A screened 25 kV cable has its screen cut back before it enters a joint. At the cut the field would crowd together and damage the insulation, so an earthed part must carry the screen on and lead it gently outward.

Datum: the part's end nearest the conductor; distances run away from it.
- Cable insulation 31 to 35 mm across; the screen stands slightly proud of it, cut square.
- The part must find its place along the cable from that cut.
- An insulating rubber sleeve, 54.2 mm outside with a 29 mm bore, is moulded onto this end.
- The housing's mouth lies at 26.8 mm. Its earthed neck, bore 53.4 mm, must be touched between 5 and 21 mm.
- At least 30 mm must stay outside the mouth for a seal over the cable jacket.
- It slides on by hand; 6,000 a year.

The part has to conduct, stretch over the cable and bond to the sleeve: conductive EPDM, injection moulded and parted square to the axis at the shoulder.

The hollow flare does the electrical work. It leaves the 29 mm bore at 15 mm from the end, at only 5° to the cable, and curves out to 52.2 mm across. The lip keeps 1 mm of thickness, since a feather edge would tear and mould badly.

The outside is 54.2 mm, flush with the sleeve and 0.8 mm over the earthed neck, so contact is sure. At 36.3 mm the bore steps from 29 to 31 mm. This 1 mm step butts on the cut screen and sets the part's place, while the wider bore behind it grips the screen for 25.4 mm. A tail, thinning to a 3 mm wall at its end, runs 34.9 mm beyond the shoulder for the jacket seal. The shoulder's edge is rounded to R2.

The part in CadQuery (millimetres):

```python
"""Stress cone."""

import math

import cadquery as cq

ADAPTER_BORES = {29: (31, 35), 33: (35, 38.5), 36.5: (38.5, 42), 40: (42, 45.2)}  # bore: insulation from, to
ADAPTER_BORE = min(ADAPTER_BORES)
ADAPTER_R = 27.1
STRESS_CONE_L, TAIL_L, TAIL_T, STEP_L, SCREEN_T = 61.7, 34.9, 3, 25.4, 1
FLARE_L, THROAT_ANGLE = 15, 5
bore = ADAPTER_BORE

shoulder, step = STRESS_CONE_L - TAIL_L, STRESS_CONE_L - STEP_L
screen = bore / 2 + SCREEN_T

# the flare leaves the bore at THROAT_ANGLE to the axis; its middle lies off the chord by the sagitta
flare_w = ADAPTER_R - 1 - bore / 2
half_angle = math.atan2(flare_w, FLARE_L) - math.radians(THROAT_ANGLE)
bulge = math.tan(half_angle / 2) / 2
flare_mid = (bore / 2 + flare_w / 2 - bulge * FLARE_L, FLARE_L / 2 - bulge * flare_w)

# the step butts on the cable screen's cut edge, which sets the adapter's place
cone = (
    cq.Workplane("XZ")
    .moveTo(bore / 2, FLARE_L)
    .threePointArc(flare_mid, (ADAPTER_R - 1, 0))
    .lineTo(ADAPTER_R, 0)
    .lineTo(ADAPTER_R, shoulder - 2)
    .tangentArcPoint((ADAPTER_R - 2, shoulder), relative=False)
    .lineTo(screen + TAIL_T + 1, shoulder)
    .lineTo(screen + TAIL_T, STRESS_CONE_L)
    .lineTo(screen, STRESS_CONE_L)
    .lineTo(screen, step)
    .lineTo(bore / 2, step)
    .close()
    .revolve(360, (0, 0), (0, 1))
)

result = cone
```
